Each tray of a serving robot is fixed at its front end to a support that bridges two aluminium uprights. Take the tray's fixing line as height 0 and the robot's centre as x = 0. The uprights are 40 mm wide, centred at x = ±80, with a slot for M5 nuts down the middle. The tray hangs on 6 mm pins at x = ±34 and takes M5 screws at x = 0 and ±68. A plastic liner 3 mm thick lies flat on the support's front, yet the tray must be clamped metal on metal. Within 13 mm of the centre, a sensor begins 34 mm above the line and a connector 13 mm below it. The tray end weighs 57 N when full. At four to a robot, that makes 8,000 a year.

The load is small: 57 N in the middle of a 160 mm span gives 2.3 N m, which is under 2 MPa on a section of 5 × 44 mm, even at its middle hole. What sets the sizes is the fixing and the gap between sensor and connector.

A flat plate of S235 runs from 12 mm below the line to 32 above, which clears the connector by 1 mm and the sensor by 2. It is 188 mm long, so it covers most of both uprights. The upright screws sit 20 mm above the line. They are countersunk, 11.2 mm across, so that the liner lies flat. At 5 mm thickness there is still about 2 mm of steel under each sink.

Three 7.1 mm holes take pressed-in M5 standoffs, which reach through the liner to meet the tray. The two 6 mm pin holes are reamed for a press fit.

The model, in build123d:

```python
"""Column beam. y is the height over the tray's fixing line; z = 0 is the back, which lies on the uprights."""

import math
from build123d import *

BOTH = (1, -1)  # the two sides of the centre
UPRIGHT_X = 80
BEAM_T, BEAM_SCREW, BEAM_SINK, BEAM_STANDOFF = 5, 20, 11.2, 7.1  # standoffs M5 reach through the liner, so that a tray is clamped metal on metal
TRAY_SCREW_X = (-68, 0, 68)
PEG_X = 34
PEG_D = 6


def bends(points, closed=True):
    """Lines through points; a third number rounds that corner."""
    runs, spots = [], [Vector(*p[:2]) for p in points]
    for k, corner in enumerate(spots):
        radius = points[k][2] if len(points[k]) > 2 else 0
        if not radius:
            runs.append((corner, None, corner))
            continue
        back, on = (spots[k - 1] - corner).normalized(), (spots[(k + 1) % len(spots)] - corner).normalized()
        half = math.radians(back.get_angle(on)) / 2
        runs.append((corner + back * radius / math.tan(half), corner + (back + on).normalized() * radius * (1 / math.sin(half) - 1), corner + on * radius / math.tan(half)))
    edges = []
    for k, (start, middle, end) in enumerate(runs):
        if middle is not None:
            edges.append(Edge.make_three_point_arc(start, middle, end))
        following = runs[(k + 1) % len(runs)][0]
        if (closed or k + 1 < len(runs)) and (following - end).length > 1e-6:
            edges.append(Edge.make_line(end, following))
    return Wire(edges)


def polygon(points):
    return Face(bends(points))


def oblong(width, height, radius=0, centre=(0, 0)):
    return polygon([(centre[0] + s * width / 2, centre[1] + t * height / 2, radius) for s, t in ((1, -1), (1, 1), (-1, 1), (-1, -1))])


def plate(outline, thickness, holes, windows=()):
    """A flat piece. holes: (places, diameter)."""
    with BuildPart() as piece:
        with BuildSketch():
            add(outline)
            for window in windows:
                add(window, mode=Mode.SUBTRACT)
            for places, d in holes:
                with Locations(*places):
                    Circle(d / 2, mode=Mode.SUBTRACT)
        extrude(amount=thickness)
    return piece.part


BEAM_POSTS, BEAM_PEGS = [(x, 0) for x in TRAY_SCREW_X], [(s * PEG_X, 0) for s in BOTH]
COLUMN_BEAM_SCREWS = [(s * UPRIGHT_X, BEAM_SCREW) for s in BOTH]
outline = oblong(2 * UPRIGHT_X + 28, BEAM_SCREW + 24, 3, (0, BEAM_SCREW / 2))
screws = COLUMN_BEAM_SCREWS

with BuildPart() as piece:
    add(plate(outline, BEAM_T, [(BEAM_POSTS, BEAM_STANDOFF), (BEAM_PEGS, PEG_D)]))
    with Locations(*[(x, y, BEAM_T) for x, y in screws]):
        CounterSinkHole(2.75, BEAM_SINK / 2, BEAM_T, 90)

result = piece.part
```
